Needed: a holder for the small motor that turns a tape robot's picker. It sits on the elevator plate. 3,000 a year.

Datum: the motor's axis; z 0 is the plate's top.
- Motor: body 12 x 10, standing above the holder, shaft down; M1.6 screws at (±4.5, 0), 4 mm collar.
- Its pinion, 20 in diameter, reaches from z −0.9 to 2.6 and turns in a 21 mm hole in the plate.
- The pinion meets a wheel with its axis at (44.4, −76), 80 in tip radius, lying from z 0 to 3.4. Above the wheel a tray sweeps a radius of 76.5 about the same axis.
- The plate has M3 threads at (−12, 18) and (−4, 18). It ends at y 22 and, beyond y 10.5, at x 9.4.
- Beside the holder, a ball bush's flange lies on the plate, centred at (−23.6, 0): 32 mm round, cut to 21 mm along x, and 5 mm high. The foot must clear it.
- Load: 0.2 Nm at the motor, so 22 N at the teeth.

The holder has to reach over the pinion and the wheel's rim from one side, because the plate offers threads only there. It becomes a small step: foot, upright and shelf, injection moulded in one piece of acetal.

The shelf is 1.5 mm thick, from z 4.1 to 5.6, which clears the wheel by 0.7 mm. Its nearest corner stays 78.9 mm from the wheel's axis, outside the sweeping tray. It has a 4.1 mm hole for the motor's collar and two 1.8 mm holes for its screws.

The upright begins 11 mm from the axis, 1 mm beyond the pinion's tips, and is 16 mm wide and 2.5 mm thick at its foot. It is only 2.1 mm high, so the tooth force has little lever to bend it.

The foot is 2 mm thick and runs 24 mm along the plate's edge. Its 3.4 mm holes leave some play, with which the mesh is set before the screws are tightened. The foot's corner at (−16, 14.5) lies 16.4 mm from the ball bush's axis, so it clears the flange, 16 mm in radius, by 0.4 mm; the play can take up to 0.3 mm of that.

The part in FreeCAD (millimetres):

```python
"""Motor block."""

import math

import FreeCAD as App
import Part
from FreeCAD import Vector


def grid(xs, ys):
    return [(x, y) for x in xs for y in ys]


T15 = 1.5
M3_CLEAR = 3.4
DRAFT = 0.5
SKIN = 2
MOTOR_SHELF = 5.6
BLOCK_HOLES = grid((-12, -4), [18])
SMALL_HOLES = grid((-4.5, 4.5), [0])


def box(x0, x1, y0, y1, z0, z1):
    return Part.makeBox(x1 - x0, y1 - y0, z1 - z0, Vector(x0, y0, z0))


def drafted(x0, x1, y0, y1, z0, height, taper=DRAFT):
    inset = height * math.tan(math.radians(taper))
    dx, dy = (x1 - x0) / 2, (y1 - y0) / 2
    # A wedge narrows along its Y axis, so stand it up along Z
    wedge = Part.makeWedge(
        -dx, 0, -dy, -dy + inset, -dx + inset,
        dx, height, dy, dy - inset, dx - inset,
    )
    wedge.Placement = App.Placement(
        Vector((x0 + x1) / 2, (y0 + y1) / 2, z0),
        App.Rotation(Vector(1, 0, 0), 90),
    )
    return wedge


def hole(x, y, diameter, depth):
    return Part.makeCylinder(diameter / 2, depth, Vector(x, y, MOTOR_SHELF - depth))


block = box(-16, 8, 14.5, 22, 0, SKIN).multiFuse([
    box(-8, 8, 11, 15, 0, SKIN),
    drafted(-8, 8, 11, 13.5, SKIN, MOTOR_SHELF - T15 - SKIN),
    box(-7.9, 7.9, -6, 13.4, MOTOR_SHELF - T15, MOTOR_SHELF),
]).removeSplitter()

holes = [hole(0, 0, 4.1, T15)]
holes += [hole(x, y, 1.8, T15) for x, y in SMALL_HOLES]
holes += [hole(x, y, M3_CLEAR, MOTOR_SHELF) for x, y in BLOCK_HOLES]
block = block.cut(holes)

result = block
Part.show(result)
```
